- Carries the upright blade spindle of a rotary mower through its deck.
- Datum: the deck's top face.
- Deck: 3 mm plate with an 8 mm doubler below, a 94.5 mm hole, and four M12 bolts on a 100 mm square.
- Bearings: two sealed ball bearings, 30 x 72 x 19 mm. The upper one's top face is at +50 mm, the lower one's bottom face at −55 mm. A collar on the shaft spaces the inner rings.
- Hubs turn directly beyond both ends.
- Loads: belt pull of about 1,250 N sideways at +77 mm; blades striking stumps.
- Clear radius around it above the deck: 150 mm.
- Wet grass and grit below.
- 800 a year.

The belt pulls above the upper bearing, which therefore takes 1,250 × 122.5 / 86 = 1,780 N, and stump blows come on top. Ductile iron stands such shocks better than grey iron, and one sand casting gives barrel and flange without a weld that could pull the seats out of line.

The barrel is 105 mm long and 90 mm across, leaving 9 mm round each bearing. A 65 mm bore leaves shoulders 3.5 mm high. The lower seat is 0.5 mm deeper than its bearing, so only the shaft's collar sets the spacing and the bearings are not forced against each other.

The flange is 175 mm across and 12 mm thick, with 10 mm of metal outside the bolt holes. Its underside is turned in one setting with the lower seat, which keeps the spindle square to the deck. The upper barrel stays as cast, with 2° of draft.

The model, in FreeCAD:

```python
"""Spindle housing, upright. z = 0 is its lower end; the deck's top face is at z = 55. DECK_Z and HOUSING_Z are heights over the ground."""

import math
import FreeCAD as App
import Part
from FreeCAD import Vector

CLEAR = {6: 6.6, 8: 9, 10: 11, 12: 13.5, 20: 20.5, 24: 24.5}  # clearance holes by bolt size
PLAY = 0.5  # extra depth of the lower bearing seat
DECK_Z = 220
BEARING_D = 72
BEARING_W = 19
BEARING_SEAT = BEARING_D - 0.01  # K7
HOUSING_Z, HOUSING_L, HOUSING_D, HOUSING_BORE = 165, 105, 90, 65
FLANGE_D, FLANGE_T, FLANGE_Z, FLANGE_BOLTS, FLANGE_ROOT = 175, 12, DECK_Z - HOUSING_Z, 100, 2
CAST_STOCK, CAST_DRAFT, CAST_R, BOSS_FOOT = 2.5, 2, 5, 108


def ring(shape, radius, z):
    """The circular edges of a radius at a height."""
    return [
        e for e in shape.Edges
        if isinstance(e.Curve, Part.Circle) and abs(e.Curve.Radius - radius) < 1e-3 and abs(e.Curve.Center.z - z) < 1e-3
    ]


r, land, cast = HOUSING_D / 2, FLANGE_Z + FLANGE_T, FLANGE_Z + FLANGE_T + CAST_STOCK
lower_root, upper_root = (r, FLANGE_Z), (r + (HOUSING_L - cast) * math.tan(math.radians(CAST_DRAFT)), cast)
housing = Part.makeCylinder(r, FLANGE_Z).multiFuse([
    Part.makeCylinder(FLANGE_D / 2, FLANGE_T, Vector(0, 0, FLANGE_Z)),
    Part.makeCylinder(BOSS_FOOT / 2, CAST_STOCK, Vector(0, 0, land)),
    Part.makeCone(upper_root[0], r, HOUSING_L - cast, Vector(0, 0, cast)),
])
housing = housing.makeFillet(FLANGE_ROOT, ring(housing, *lower_root))
housing = housing.makeFillet(CAST_R, ring(housing, *upper_root))

housing = housing.cut(Part.makeCylinder(HOUSING_BORE / 2, HOUSING_L))
housing = housing.cut(Part.makeCylinder(BEARING_SEAT / 2, BEARING_W, Vector(0, 0, HOUSING_L - BEARING_W)))
housing = housing.cut(Part.makeCylinder(BEARING_SEAT / 2, BEARING_W + PLAY))  # deeper, so that the shaft's collar alone spaces the bearings
for x in (-FLANGE_BOLTS / 2, FLANGE_BOLTS / 2):
    for y in (-FLANGE_BOLTS / 2, FLANGE_BOLTS / 2):
        housing = housing.cut(Part.makeCylinder(CLEAR[12] / 2, HOUSING_L, Vector(x, y, 0)))

result = housing
Part.show(result)
```
